This is the top half of a toy quadcopter's body; 100,000 a year. Every gram costs flight time, and it gets knocked in landings. Datum: body centre, z = 0 at the joint.
- Lower half: 80 mm across the waists, arms 24 mm wide at their necks, round ends of 36 mm centred 1 mm outboard of the rotor shafts. Its wall is 0.7 mm thick, with a step at z = 0.15 that carries the top half's rim. Rotor shafts stand on a 160 mm square.
- Screws of 1.4 mm come from below. From each rotor shaft they lie 16.3 mm outboard; 24 mm inboard and 7 mm to either side; and 67 mm inboard. What they clamp ends at z = 0, at the last one z = 7. Their tips reach z = 4.6, 4.4 and 12.9, in that order. Round the last joint a cup of 3 mm bore rises to z = 8.3.
- A motor hood rises through each arm's end: 4 mm radius round the shaft, 5.9 mm round a point 16.1 mm inboard. The top half must keep it on by two lugs, 6 mm inboard of the shaft and 11.8 mm across both, which end at z = 10.1 under the skin.
- Rotor guards: two 2.2 mm pegs, 14.3 mm from each shaft, 45 degrees either side of outboard.
- A switch in the tail, 36.9 mm behind the centre, top at z = 1.85, must be kept down. Its knob, 1.5 mm square, sticks out through the wall at the joint and slides 2 mm sideways.
- Propellers sweep above z = 36. Each rotor lifts up to 0.54 N.

Low mass and hard landings call for a thin, tough skin, so I mould it in polypropylene with a 0.7 mm wall. Fed at the crown, the melt runs at least 140 mm over the dome and down to the rim of each arm's end, some 200 times the wall, which an easy-flowing polypropylene can fill. The lift is small, so shape gives enough stiffness: a dome 24.5 mm high that runs into arched arms, well below the propellers. The skin has 1.5 degrees of draft, so it leaves the mould without slides.

Bosses about 3 mm across stand over the screws with 1.12 mm pilots, and reach down to the clamped faces. The innermost is 2.8 mm across at its foot, so it enters its cup with 0.1 mm to spare a side. Four bevelled tabs an arm reach inside the lower wall and lead the halves together. The hood's opening has at least 0.15 mm of clearance all round, and its edge covers the hood's lugs by about 1 mm a side. Recesses in the shoulders of the arm ends, with 2.2 mm holes, seat the guards. Two ribs at the tail end 0.12 mm above the switch and keep it in place. A notch in the rim, 4.2 mm wide, lets its knob slide.

The model, in build123d:

```python
"""Upper shell."""

import functools
import math
from build123d import *

ROTOR_PITCH = 160
ARM = ROTOR_PITCH / math.sqrt(2)
ARM_ANGLES = (315, 225, 135, 45)  # front left, front right, rear right, rear left, as the drone sees them
SKIN = 0.7  # of both shells, in impact PP
RIB = 0.7
DRAFT = 0.6
SKIN_DRAFT = 1.5
UP, DOWN = 1, -1
WAIST = 40
POD_R = 18
POD_AT = ARM + 1
REVEAL = 0.3
TAB_W, TAB_H, TAB_PLAY, TAB_LEAD = 2.1, 2.4, 0.2, 0.6  # tabs stand across the seam, inside the other shell's wall
TAB_FRAMES, POD_TAB_ANGLE = {DOWN: (0.6, 2.8, 6), UP: (1.6, 4.4)}, 55
FRAMES = [  # of half an arm, from the middle of the body: rim along, rim across, ridge along, fullness above, fullness below
    (WAIST / math.sqrt(2), WAIST / math.sqrt(2), 0, 2.6, 3.4),
    (36.6, 22.6, 12, 2.55, 3.3),
    (48, 18.1, 37, 2.5, 2.9),
    (62, 14.6, 58, 2.5, 2.7),
    (76, 12.6, 75, 2.6, 2.8),
    (87, 12, 87, 2.7, 3.4),
    (96, 13.4, 97, 2.8, 4.4),
    (105, 16.5, 106, 3, 5.6),
    (POD_AT, POD_R, POD_AT, 3, 6),
]
PROFILE = [  # distance from the middle, height of the ridge, depth of the keel
    (0, 24.5, 29.5),
    (18, 23.4, 29.3),
    (32, 21, 27.9),
    (48, 17.9, 23),
    (62, 15.3, 16.7),
    (76, 12.7, 11),
    (85, 10.7, 8.7),
    (93, 9.4, 7.7),
    (102, 10.6, 7.3),
    (110, 11.3, 7.3),
]
SMALL_PILOT_D = 1.12
SMALL_BOSS_D = 3
TIP_SCREW = (16.3, 0)
NECK_SCREWS = [(-24, 7), (-24, -7)]
ROOT_SCREW = (-67, 0)
ROOT_JOINT = 7
NECK_CORE = 7.6
ROOT_CORE = 17.2
GUARD_FLOOR, GUARD_NOSE_R, GUARD_POCKET_R, GUARD_PEG_R, GUARD_PEG_D, GUARD_ANGLE = 5.3, 13.5, 3.6, 14.3, 2.2, 45
CAP = (4, 5.9, 16.1)
SWITCH, SWITCH_Y, SWITCH_THROW, SWITCH_SLOT = (8.6, 4, 3.7), WAIST - 3.1, 2, 1.2  # SS-12 slide switch
STANDING = (Align.CENTER, Align.CENTER, Align.MIN)
CUT = Mode.SUBTRACT
PODS = [Rot(0, 0, angle) * Pos(ARM, 0, 0) for angle in ARM_ANGLES]


def slope(degrees):
    return math.tan(math.radians(degrees))


def about(middle, width):
    return middle - width / 2, middle + width / 2


def rectangle(x, y, radius=0):
    with BuildSketch() as outline, Locations((sum(x) / 2, sum(y) / 2)):
        size = abs(x[1] - x[0]), abs(y[1] - y[0])
        RectangleRounded(*size, radius) if radius else Rectangle(*size)
    return outline.sketch


def polygon(*points):
    with BuildSketch() as outline:
        with BuildLine():
            Polyline(*points, close=True)
        make_face()
    return outline.sketch


def teardrop(outer, inner, between, grow=0):
    """Two circles and their tangents: one on the rotor shaft, one further inboard."""
    outer, inner = outer + grow, inner + grow
    c = (inner - outer) / between
    s = math.sqrt(1 - c * c)
    with BuildSketch() as outline:
        with BuildLine():
            end = ThreePointArc((outer * c, -outer * s), (outer, 0), (outer * c, outer * s))
            tail = ThreePointArc((inner * c - between, inner * s), (-inner - between, 0), (inner * c - between, -inner * s))
            Line(end @ 1, tail @ 0)
            Line(tail @ 1, end @ 0)
        make_face()
    return outline.sketch


def prism(outline, start, end, draft=0, mode=Mode.ADD, plane=Plane.XY):
    """An extrusion that has its outline at start, and narrows toward end by its draft."""
    extrude(plane.offset(start) * outline, amount=abs(end - start), dir=plane.z_dir * math.copysign(1, end - start), taper=draft, mode=mode)


def block(x, y, z, draft=0, mode=Mode.ADD):
    prism(rectangle(x, y), *z, draft, mode)


def pillar(d, start, end, draft=0, mode=Mode.ADD, at=((0, 0),)):
    """Round posts or cored holes along z, d across at start, that widen toward end by their draft."""
    height = abs(end - start)
    radii = (d / 2, d / 2 + height * slope(draft))[:: 1 if end > start else -1]
    with Locations(*[(x, y, min(start, end)) for x, y in at]):
        Cone(*radii, height, align=STANDING, mode=mode) if draft else Cylinder(d / 2, height, align=STANDING, mode=mode)


def spline(points):
    return Edge.make_spline(points, parameters=list(range(len(points))))


@functools.cache
def hull_lines():
    numbers = list(range(len(FRAMES)))
    level = [(1, 0, 0)] * 2
    plan = Edge.make_spline([f[:3] for f in FRAMES], [(6, -6, 2.5), (9, 0, 8)], parameters=numbers, scale=False)
    fullness = Edge.make_spline([(k, *f[3:]) for k, f in zip(numbers, FRAMES)], level, parameters=numbers, scale=False)
    heights = Edge.make_spline(PROFILE, level, parameters=[row[0] for row in PROFILE], scale=False)
    return [line.geom_adaptor() for line in (plan, fullness, heights)]


def hull_point(side, frame, angle):
    """The point of a frame's superellipse that lies at angle, from 0 at the rim to a right angle at the ridge."""
    plan, fullness, heights = hull_lines()
    column = 1 if side == UP else 2
    along, across, ridge = plan.Value(frame).Coord()
    power = fullness.Value(frame).Coord()[column]

    def height(x, y):
        return heights.Value(min(math.hypot(x, y), PROFILE[-1][0])).Coord()[column] - REVEAL / 2

    size = (abs(math.cos(angle)) ** power + abs(math.sin(angle)) ** power) ** (1 / power)
    out, rise = math.cos(angle) / size, math.sin(angle) / size
    out *= 1 - slope(SKIN_DRAFT) * rise * height(along, across) / math.hypot(along - ridge, across)
    x, y = ridge + (along - ridge) * out, across * out
    return Vector(x, y, side * (REVEAL / 2 + rise * height(x, y)))


def skin_point(side, frame, angle, depth):
    """The point that lies depth under the outer face."""
    step = 0.001
    lengthwise = hull_point(side, frame + step, angle) - hull_point(side, frame - step, angle)
    upward = hull_point(side, frame, angle + step) - hull_point(side, frame, angle - step)
    x, y, z = hull_point(side, frame, angle) - upward.cross(lengthwise).normalized() * side * depth
    if frame == 0:
        x = y = (x + y) / 2
    return Vector(POD_AT if frame == len(FRAMES) - 1 else x, y, z)


def frame_points(side, frame, depth, foot):
    """A frame from the height foot up to the ridge."""
    start = 0.1 * (side * foot - REVEAL / 2) / (abs(hull_point(side, frame, 0.1).Z) - REVEAL / 2)
    first, *middle, last = [skin_point(side, frame, start + (math.pi / 2 - start) * k / 12, depth) for k in range(13)]
    return [Vector(first.X, first.Y, foot), *middle, Vector(last.X if frame else 0, 0, last.Z)]


def hull_faces(section):
    frames = [section(k / 4) for k in range(4 * len(FRAMES) - 3)]
    flank = list(Shell.make_loft(frames).faces())
    pod = [Face.revolve(edge, -180, Axis((POD_AT, 0, 0), (0, 0, 1))) for edge in frames[-1].edges()]
    arm = flank + [face.mirror(Plane.XZ) for face in flank] + pod
    return [face.rotate(Axis.Z, angle) for angle in ARM_ANGLES for face in arm]


@functools.cache
def skin(side):
    """The bare wall of one shell. The upper one's rim lands on a step of the lower one's, which leaves the reveal."""

    def section(frame):
        outer, inner = (frame_points(side, frame, depth, side * REVEAL / 2) for depth in (0, SKIN))
        rim, across, rise = outer[0], inner[0] - outer[0], Vector(0, 0, REVEAL)
        step = [rim + across * 0.3, rim + across * 0.35 + rise, inner[0] + rise] if side == DOWN else []
        edge = [rim, *step, inner[0]]
        return Wire([spline(outer[::-1]), *[Edge.make_line(a, b) for a, b in zip(edge, edge[1:])], spline(inner)])

    return Solid(Shell(hull_faces(section)))


@functools.cache
def hull(side, depth=SKIN / 2):
    """One half of the hull as a solid, depth under its outer face: ribs and bosses are trimmed to it."""
    foot = side * REVEAL / 2
    faces = hull_faces(lambda frame: Wire([spline(frame_points(side, frame, depth, foot))]))
    rim = [edge for face in faces for edge in face.edges() if abs(edge.center().Z - foot) < 1e-4]
    return Solid(Shell([*faces, Face(Wire(rim))]))


def arm_hull(side):
    return hull(side).moved(PODS[0].inverse())


def tab_places(side):
    """Along an arm: points of the rim, with x toward the inside."""

    def place(frame, hand):
        rim, inside = (Vector(p.X - ARM, hand * p.Y) for p in (skin_point(side, frame, 0, depth) for depth in (0, SKIN)))
        return Plane(rim, inside - rim, (0, 0, 1)).location

    pod = [Pos(POD_AT - ARM, 0) * Rot(0, 0, hand * POD_TAB_ANGLE) * Pos(POD_R, 0) * Rot(0, 0, 180) for hand in (1, -1)]
    return [place(frame, hand) for frame in TAB_FRAMES[side] for hand in (1, -1)] + (pod if side == DOWN else [])


def seam_tabs(side):
    """The ribs that carry a shell's tabs, before they are trimmed to the hull, and the tabs, whose bevels lead the other shell on."""
    face, land = SKIN + TAB_PLAY, -side * REVEAL / 2
    with BuildPart(mode=Mode.PRIVATE) as rib:
        block((-1, TAB_W), about(0, RIB), (0, side * 22), -0.5)
    with BuildPart(mode=Mode.PRIVATE) as tab:
        outline = [(SKIN / 2, -0.5), (SKIN / 2, land), (face, land), (face + 0.02, 1), (face + TAB_LEAD, TAB_H), (TAB_W - 0.05, TAB_H), (TAB_W, -0.5)]
        prism(polygon(*[(x, -side * z) for x, z in outline]), -RIB / 2, RIB / 2, plane=Plane.XZ)
    return [[place * piece.part for place in tab_places(side)] for piece in (rib, tab)]


def guard_seat(grow):
    """The recess in a pod's shoulder that takes a rotor guard: two pockets with a round nose between them."""
    with BuildSketch() as outline:
        Polygon((0, 0), (25, -25 * slope(GUARD_ANGLE)), (25, 25 * slope(GUARD_ANGLE)), align=None)
        Circle(GUARD_NOSE_R - grow, mode=CUT)
        with PolarLocations(GUARD_PEG_R + 6, 2, -GUARD_ANGLE, 4 * GUARD_ANGLE):
            SlotCenterToCenter(12, 2 * (GUARD_POCKET_R + grow))
    return outline.sketch


pegs = [(GUARD_PEG_R * math.cos(math.radians(GUARD_ANGLE)), side * GUARD_PEG_R * math.sin(math.radians(GUARD_ANGLE))) for side in (1, -1)]
floor, above = GUARD_FLOOR - SKIN, PROFILE[0][1] + 1
tab_ribs, tabs = seam_tabs(UP)
with BuildPart() as fittings:
    loft([Pos(0, 0, floor) * guard_seat(SKIN), Pos(0, 0, 13) * guard_seat(SKIN + 0.1)])
    pillar(GUARD_PEG_D + 2 * RIB, floor - 1.5, floor + 0.1, at=pegs)
    pillar(SMALL_BOSS_D, 0, floor + 0.1, DRAFT, at=[TIP_SCREW])
    block((TIP_SCREW[0], 22), about(0, 2.8), (floor + 0.1, 1.2), DRAFT)
    pillar(SMALL_BOSS_D - 0.2, 0, above, DRAFT, at=NECK_SCREWS)
    pillar(SMALL_BOSS_D - 0.2, ROOT_JOINT, above, DRAFT, at=[ROOT_SCREW])
    bosses = fittings.part
    add(tab_ribs)
    add(arm_hull(UP), mode=Mode.INTERSECT)
    add([bosses & Solid.make_box(120, 30, 1, Plane((-90, -15, -0.7))), *tabs])
with BuildPart() as openings:
    loft([Pos(0, 0, GUARD_FLOOR) * guard_seat(0), Pos(0, 0, 13) * guard_seat(0.1)])
    pillar(GUARD_PEG_D, 0, GUARD_FLOOR + 1, at=pegs)
    pillar(SMALL_PILOT_D, -1, GUARD_FLOOR + 1, at=[TIP_SCREW])
    pillar(SMALL_PILOT_D, -1, NECK_CORE, at=NECK_SCREWS)
    pillar(SMALL_PILOT_D, -1, ROOT_CORE, at=[ROOT_SCREW])
    prism(teardrop(*CAP, 0.15), 6, 13)
with BuildPart() as switch_ribs:
    for side in (1, -1):
        block(about(side * 3, RIB), (SWITCH_Y - 1.5, WAIST + 2), (SWITCH[2] / 2 + 0.12, above), -DRAFT)
    add(hull(UP), mode=Mode.INTERSECT)
with BuildPart() as shell:
    add([skin(UP), switch_ribs.part, *[pod * fittings.part for pod in PODS]])
    with Locations(*PODS):
        add(openings.part, mode=CUT)
    block(about(0, SWITCH_THROW + 2.2), (WAIST - 2, WAIST + 2), (-1, SWITCH_SLOT), mode=CUT)

result = shell.part
```
